Design the main housing of a sewer crawler. Measure from its middle plane, the middle axle and the floor.

- Each side has three axles, 112 mm apart and 60 mm up. Their inner bearings (12 × 24 × 6) start 23.5 mm out. Gears 30 mm across and 7 mm wide start 30.5 mm out, with idlers on 6 mm pins every 28 mm between the axles.
- Two motors, 32 mm across, lie lengthwise at axle height, each 3.5 mm to its own side. They end 115 mm ahead of and behind the middle axle.
- Circuit boards 54 mm wide lie above them.
- The camera's spindle enters in front, 80 mm up, in two 20 × 32 × 7 bearings.
- Behind, a 44 mm spigot sits 68 mm up, and two M8 eyes sit 28 mm out and 37.5 mm up. Either may pull 2000 N.
- Tyres start 51 mm out.
- A guard's two posts lie against the sides in front, each on three M4 screws 155 mm ahead of the middle axle and 45, 66 and 87 mm up.
- A filling valve and a relief valve, both M8 × 1, screw in behind.

It holds gas at up to 1.5 bar, under 10 m of sewage. We need 200 a year.

It must be gas-tight, stiff between gear centres and made without dies, so I mill it from one block of 6061-T6, then anodise it.

The inside steps down. A 55 mm wide bay takes the boards on ledges 86 mm up. Below it, a 40 mm well takes the motors with 0.5 mm beside each, over a 3 mm floor. That leaves side walls 18 mm thick. A pocket 8.5 mm deep in each holds the gears, and the bearing seats and pin holes are bored from its floor, so all gear centres of one side come from one setting.

The nose wall is 31.5 mm thick, for two spindle bearings set apart. The rear wall is 12 mm, but the eyes sit beside the well in solid metal, where their threads can be 15 mm deep. On 13 mm of M8 thread, counting half its surface as metal, 2000 N gives about 12 MPa of shear.

The top widens to 88 mm, so that the lid's seal and the blind screw holes outside it both find room.

CAD program (FreeCAD, mm):

```python
"""Body."""

import math
import FreeCAD as App
import Part
from FreeCAD import Vector

WHEEL_D = 120
AXLE_Z = WHEEL_D / 2
AXLE_PITCH = 112
AXLE_X = (-AXLE_PITCH, 0, AXLE_PITCH)
HEAD_Z = 80  # pan axis
SIDES = (-1, 1)
PITCH = {2: 0.4, 2.5: 0.45, 3: 0.5, 4: 0.7, 8: 1, 16: 1.5, 28: 1}
LEAD = 0.5  # lead-in chamfers
PRESS = 0.02
CORD_GROOVE = 2.7
CORD_DEPTH = 1.5
NOSE, TAIL = -161, 149
BELLY, DECK = 27, 111
BODY_HALF, FLANGE_HALF, FLANGE_Z = 38, 44, 103
BODY_R, WAIST_R, CHIN = 2, 0.5, 6
NOSE_WALL, REAR_WALL = 31.5, 12
ROOM_X = (NOSE + NOSE_WALL, TAIL - REAR_WALL)
FLOOR_Z, LEDGE_Z = 30, 86
WELL_HALF, WELL_R = 20, 8.5  # room for the motors
NOOK_R, NOOK_Z, NOOK_Y = 4.5, 68, 17.7  # nooks in the well for the pan gear and for the key of the mitre gears' set screws
BELLY_POCKET, BELLY_POCKET_TOP = (-154, -133, -21, 21, 6.5), 57  # lightens the nose
BAY_HALF, BAY_R = 27.5, 5.5  # room for the boards
LEDGE_Y = 23  # line of the screws in both ledges
LID_SEAL_HALF, LID_SEAL_R = 30, 8
CASE_FLOOR, CASE_R, CASE_SEAL_R = 29.5, 16.5, 19.5  # gear case in each side wall
BODY_TAP, LEDGE_TAP, POST_TAP = 8, 7, 11.5  # depths of the threads
BODY_VALVE, RELIEF_VALVE = (22, 102), (-22, 102)  # y and z in the rear wall, with room for a box spanner
BODY_VALVE_END, TAIL_HOLE, TAIL_HOLE_END = ROOM_X[1] - 2, 34, ROOM_X[1] - 3
EYES, EYE_TAP = [(s * 28, 37.5) for s in SIDES], 15  # take the tether's bridle
EYE_D = 8
EYE_PITCH = 1.25
LID_SCREWS = [(x, s * 34) for x in (-154, -85, 0, 85, 143) for s in SIDES]
MODULE, TEETH = 1, 28
IDLER_X = [s * k * MODULE * TEETH for s in SIDES for k in (1, 2, 3)]
AXLE_D = 12
AXLE_BEARING = (AXLE_D, 24, 6)  # 6901 C3: tight on the axle, sliding in H7 bores
INNER_BEARING_Y = CASE_FLOOR - AXLE_BEARING[2]
END_FLOAT = 0.2
WALL_HOLE = 20
NEEDLES = (6, 10, 8)  # HK0608
PIN_Y = 24.5
COVER_SCREWS = [(s * x, t * 24) for x in (40, 72) for s in SIDES for t in SIDES] + [(s * 136, 0) for s in SIDES]
CARTRIDGE_HOLES = [(s * 9, t * 24) for s in SIDES for t in SIDES]
CARTRIDGE_SCREWS = [(x + a, b) for x in AXLE_X for a, b in CARTRIDGE_HOLES]
BRACKET_SCREWS = [(x, s * LEDGE_Y) for x in (14, 26) for s in SIDES]
BRACKET_DOWELS = [(7, s * LEDGE_Y) for s in SIDES]
TALL_STANDOFFS = [(-38, s * LEDGE_Y) for s in SIDES]
DOWEL_D = 3
POST_W = 12
POST_SCREWS = [(NOSE + POST_W / 2, z) for z in (45, 66, 87)]
NECK_PCD = 38
PAN_BEARING = (20, 32, 7)  # 6804
PAN_BEARING_AT, PAN_SHOULDER_D = (5, 23.5), 28
PAN_GEAR_AT = (PAN_BEARING_AT[1] + PAN_BEARING[2], 39)
PAN_SCREWS = [(-109, -LEDGE_Y), (-100, -LEDGE_Y)]
TAIL_Z = 68
TAIL_PCD = 54
TAIL_SPIGOT = 44
TAIL_SPIGOT_L = 5
CONTROL_HOLES = [(x, s * LEDGE_Y) for x in (36, 126.5) for s in SIDES]
MODEM_SCREWS = [(-88, -LEDGE_Y), (-58, -LEDGE_Y)]


def panel(a0, a1, b0, b1, radius):
    """A flat rectangle with rounded corners."""
    corners = (
        (a0 + radius, b0 + radius, 180),
        (a1 - radius, b0 + radius, 270),
        (a1 - radius, b1 - radius, 0),
        (a0 + radius, b1 - radius, 90),
    )
    arcs = [Part.makeCircle(radius, Vector(a, b, 0), Vector(0, 0, 1), turn, turn + 90) for a, b, turn in corners]
    edges = []
    for arc, following in zip(arcs, arcs[1:] + arcs[:1]):
        edges += [arc, Part.makeLine(arc.Vertexes[-1].Point, following.Vertexes[0].Point)]
    return Part.Face(Part.Wire(edges))


def border(a0, a1, b0, b1, radius, width):
    """A closed strip along a rounded rectangle: the groove of a seal."""
    w = width / 2
    outer = panel(a0 - w, a1 + w, b0 - w, b1 + w, radius + w)
    inner = panel(a0 + w, a1 - w, b0 + w, b1 - w, radius - w)
    return outer.cut(inner).Faces[0]


def polar(radius, angle):
    return radius * math.cos(math.radians(angle)), radius * math.sin(math.radians(angle))


def bolt_circle(d, count, start=0, centre=(0, 0)):
    return [(centre[0] + a, centre[1] + b) for a, b in (polar(d / 2, start + k * 360 / count) for k in range(count))]


def along(axis, length):
    return Vector(*[length * (axis == name) for name in "XYZ"])


def level(axis, at):
    """The plane across an axis, whose own two coordinates are the piece's other two, in order."""
    turn = {
        "X": App.Rotation(Vector(1, 1, 1), 120),
        "Y": App.Rotation(Vector(1, 0, 0), 90),
        "Z": App.Rotation(),
    }[axis]
    return App.Placement(along(axis, at), turn)


def raise_(axis, start, end, shape):
    return shape.transformed(level(axis, start).toMatrix()).extrude(along(axis, end - start))


def sink(part, axis, start, end, shape):
    return part.cut(raise_(axis, start, end, shape)).removeSplitter()


def holes(part, axis, start, end, d, spots):
    way = along(axis, end - start)
    plane = level(axis, start)
    tools = [Part.makeCylinder(d / 2, abs(end - start), plane.multVec(Vector(a, b, 0)), way) for a, b in spots]
    return part.cut(tools).removeSplitter()


def tapped(part, axis, start, end, size, spots, pitch=None):
    """Blind threads, with the tap drill two pitches deeper."""
    pitch = pitch or PITCH[size]
    part = holes(part, axis, start, end, size, spots)
    return holes(part, axis, end, end + math.copysign(2 * pitch, end - start), size - pitch, spots)


def cones(part, axis, start, end, mouth, d, spots):
    """Countersinks and lead-ins, from mouth at start to d at end."""
    way = along(axis, end - start)
    plane = level(axis, start)
    tools = [Part.makeCone(mouth / 2, d / 2, abs(end - start), plane.multVec(Vector(a, b, 0)), way) for a, b in spots]
    return part.cut(tools).removeSplitter()


def seat(part, axis, start, end, d, spots):
    """Bores with a lead-in."""
    part = holes(part, axis, start, end, d, spots)
    return cones(part, axis, start, start + math.copysign(LEAD, end - start), d + 2 * LEAD, d, spots)


BODY_PLAN = (NOSE, TAIL, -FLANGE_HALF, FLANGE_HALF, BODY_R)
WAIST = (NOSE, TAIL, -BODY_HALF, BODY_HALF, WAIST_R)
BAY = (*ROOM_X, -BAY_HALF, BAY_HALF, BAY_R)
WELL = (*ROOM_X, -WELL_HALF, WELL_HALF, WELL_R)
GEAR_NOOK = (ROOM_X[0], ROOM_X[0] + 3 * NOOK_R, -WELL_HALF, WELL_HALF, NOOK_R)
KEY_NOOKS = [(0, s * NOOK_Y) for s in SIDES]
LID_SEAL = (ROOM_X[0] - 2.5, ROOM_X[1] + 2.5, -LID_SEAL_HALF, LID_SEAL_HALF, LID_SEAL_R)
CASE = (-AXLE_PITCH - CASE_R, AXLE_PITCH + CASE_R, AXLE_Z - CASE_R, AXLE_Z + CASE_R, CASE_R - 1)
CASE_SEAL = (-AXLE_PITCH - CASE_SEAL_R, AXLE_PITCH + CASE_SEAL_R, AXLE_Z - CASE_SEAL_R, AXLE_Z + CASE_SEAL_R, CASE_SEAL_R - 1)
AXLE_SPOTS = [(x, AXLE_Z) for x in AXLE_X]
PIN_SPOTS = [(x, AXLE_Z) for x in IDLER_X]
SIDE_TAPS = [(x, AXLE_Z + z) for x, z in CARTRIDGE_SCREWS + COVER_SCREWS]
LEDGE_TAPS = [(s * x, y) for x, y in BRACKET_SCREWS for s in SIDES] + CONTROL_HOLES + TALL_STANDOFFS + PAN_SCREWS + MODEM_SCREWS
LEDGE_DOWELS = [(s * x, y) for x, y in BRACKET_DOWELS for s in SIDES]
NECK_TAPS = bolt_circle(NECK_PCD, 6, 0, (0, HEAD_Z))
TAIL_TAPS = bolt_circle(TAIL_PCD, 6, 0, (0, TAIL_Z))

body = raise_("Z", BELLY, FLANGE_Z, panel(*WAIST))
chin = [Vector(NOSE, BELLY, 0), Vector(NOSE + CHIN, BELLY, 0), Vector(NOSE, BELLY + CHIN, 0)]
body = sink(body, "Y", -BODY_HALF, BODY_HALF, Part.Face(Part.makePolygon(chin + chin[:1])))
body = body.fuse(raise_("Z", FLANGE_Z, DECK, panel(*BODY_PLAN))).removeSplitter()
body = sink(body, "Z", DECK, LEDGE_Z, panel(*BAY))
body = sink(body, "Z", LEDGE_Z, FLOOR_Z, panel(*WELL))
body = sink(body, "Z", LEDGE_Z, NOOK_Z, panel(*GEAR_NOOK))
body = holes(body, "Z", LEDGE_Z, NOOK_Z, 2 * NOOK_R, KEY_NOOKS)
body = sink(body, "Z", BELLY, BELLY_POCKET_TOP, panel(*BELLY_POCKET))
body = sink(body, "Z", DECK, DECK - CORD_DEPTH, border(*LID_SEAL, CORD_GROOVE))
body = tapped(body, "Z", DECK, DECK - BODY_TAP, 3, LID_SCREWS)
body = tapped(body, "Z", LEDGE_Z, LEDGE_Z - LEDGE_TAP, 3, LEDGE_TAPS)
body = holes(body, "Z", LEDGE_Z, LEDGE_Z - LEDGE_TAP, DOWEL_D - PRESS, LEDGE_DOWELS)
for s in SIDES:  # gear cases
    body = sink(body, "Y", s * BODY_HALF, s * CASE_FLOOR, panel(*CASE))
    body = sink(body, "Y", s * BODY_HALF, s * (BODY_HALF - CORD_DEPTH), border(*CASE_SEAL, CORD_GROOVE))
    body = seat(body, "Y", s * CASE_FLOOR, s * (INNER_BEARING_Y - END_FLOAT), AXLE_BEARING[1], AXLE_SPOTS)
    body = holes(body, "Y", s * INNER_BEARING_Y, 0, WALL_HOLE, AXLE_SPOTS)
    body = holes(body, "Y", s * CASE_FLOOR, s * PIN_Y, NEEDLES[1] - PRESS if False else NEEDLES[0] - PRESS, PIN_SPOTS)
    body = tapped(body, "Y", s * BODY_HALF, s * (BODY_HALF - BODY_TAP), 3, SIDE_TAPS)
    body = tapped(body, "Y", s * BODY_HALF, s * (BODY_HALF - POST_TAP), 4, POST_SCREWS)
body = seat(body, "X", NOSE, NOSE + PAN_GEAR_AT[0], PAN_BEARING[1], [(0, HEAD_Z)])
body = holes(body, "X", NOSE, ROOM_X[0] + 1, PAN_SHOULDER_D, [(0, HEAD_Z)])
body = tapped(body, "X", NOSE, NOSE + LEDGE_TAP, 3, NECK_TAPS)
body = seat(body, "X", TAIL, TAIL - TAIL_SPIGOT_L - LEAD, TAIL_SPIGOT, [(0, TAIL_Z)])
body = holes(body, "X", TAIL, TAIL_HOLE_END, TAIL_HOLE, [(0, TAIL_Z)])
body = tapped(body, "X", TAIL, TAIL - LEDGE_TAP, 3, TAIL_TAPS)
body = holes(body, "X", TAIL, BODY_VALVE_END, 8, [BODY_VALVE, RELIEF_VALVE])  # M8 x 1
body = tapped(body, "X", TAIL, TAIL - EYE_TAP, EYE_D, EYES, EYE_PITCH)

result = body
Part.show(result)
```
